The levers that carry our packaging machine's lid have split hubs, so they can be clamped tight on their shafts. This piece is the loose half that holds such a lever on.

- Shaft end: 20 mm diameter, 11.5 mm long.
- Lever: 12 mm thick and 42 mm wide, with its split face 0.5 mm beyond the shaft's axis.
- In that face are two M6 threads, 15 mm either side of the axis and at mid-thickness. The screws are M6 × 35 socket heads and should reach 13 mm past the axis.

A key carries the torque, at most 16 N·m. The grip must stop any rocking and allow the lever to be reset when the lid is levelled. The joint is visible and wiped every day. Yearly need: 2400.

Screw length fixes the depth of this piece: 35 − 13 = 22 mm from the shaft's axis to the face under the heads. That leaves 12 mm of metal behind the 20 mm half bore, stiff enough to spread the pull of both screws around the shaft.

The inner face stops 0.5 mm short of the axis. With the lever's own 0.5 mm there is a 1 mm gap, so the screws always close on the shaft and never on the opposite face.

Width and thickness follow the lever, 42 × 12 mm, so the joint is flush to wipe. The two 6.6 mm holes leave 1.7 mm to the bore and 2.7 mm to the outside; they cannot move much either way. The 10 mm screw heads fit on the 12 mm edge.

It is laser-cut from 304 plate, then bored and drilled, and polished like the surfaces around it.

The model, in build123d:

```python
"""Arm clamp."""

from build123d import *

SHAFT_END_D = 20
ARM_W = 42
ARM_T = 12
CLAMP_H, CLAMP_GAP, CLAMP_EDGE = 22, 0.5, 6
M3, M4, M5, M6, M8, M10, M10_FINE = (3, 0.5), (4, 0.7), (5, 0.8), (6, 1), (8, 1.25), (10, 1.5), (10, 1)  # ISO 261
CLEARANCE = {M3: 3.2, M4: 4.5, M5: 5.5, M6: 6.6, M8: 9, M10: 11, M10_FINE: 10.5}  # ISO 273
RIGHT = (1, 0, 0)
LEFT = (-1, 0, 0)
REAR = (0, 1, 0)
UP = (0, 0, 1)
ON_BASE = (Align.CENTER, Align.CENTER, Align.MIN)
CUT = Mode.SUBTRACT
BOTH = (-1, 1)


def at(origin, up=UP, right=None):
    """A place whose z points along up and whose x points along right."""
    return Location(Plane(origin, x_dir=right or (REAR if tuple(up) in (RIGHT, LEFT) else RIGHT), z_dir=up))


def boss(diameter, length, starts=((0, 0, 0),), way=UP, mode=Mode.ADD):
    """Cylinders from each start along way."""
    with Locations(*(at(start, way) for start in starts)):
        Cylinder(diameter / 2, length, align=ON_BASE, mode=mode)


def drill(diameter, depth, starts=((0, 0, 0),), way=UP):
    boss(diameter, depth, starts, way, CUT)


def profile(points, plane=Plane.XY):
    """A closed outline; a third number rounds that corner."""
    with BuildSketch(plane) as outline:
        flat = [p[:2] for p in points]
        clockwise = sum((b[0] - a[0]) * (b[1] + a[1]) for a, b in zip(flat, flat[1:] + flat[:1])) > 0
        Polygon(*(flat[::-1] if clockwise else flat), align=None)
        for x, y, radius in (p for p in points if len(p) == 3):
            fillet(outline.vertices().sort_by_distance((x, y, 0))[0], radius)
    return outline.sketch


def clamp_holes(width, x):
    return [(x, s * (width / 2 - CLAMP_EDGE), ARM_T / 2) for s in BOTH]


width = ARM_W
bore = SHAFT_END_D

with BuildPart() as part:
    extrude(profile([(-CLAMP_GAP, -width / 2), (-CLAMP_H, -width / 2, 1), (-CLAMP_H, width / 2, 1), (-CLAMP_GAP, width / 2)]), ARM_T)
    drill(bore, ARM_T)
    drill(CLEARANCE[M6], CLAMP_H, clamp_holes(width, 0), LEFT)

result = part.part
```
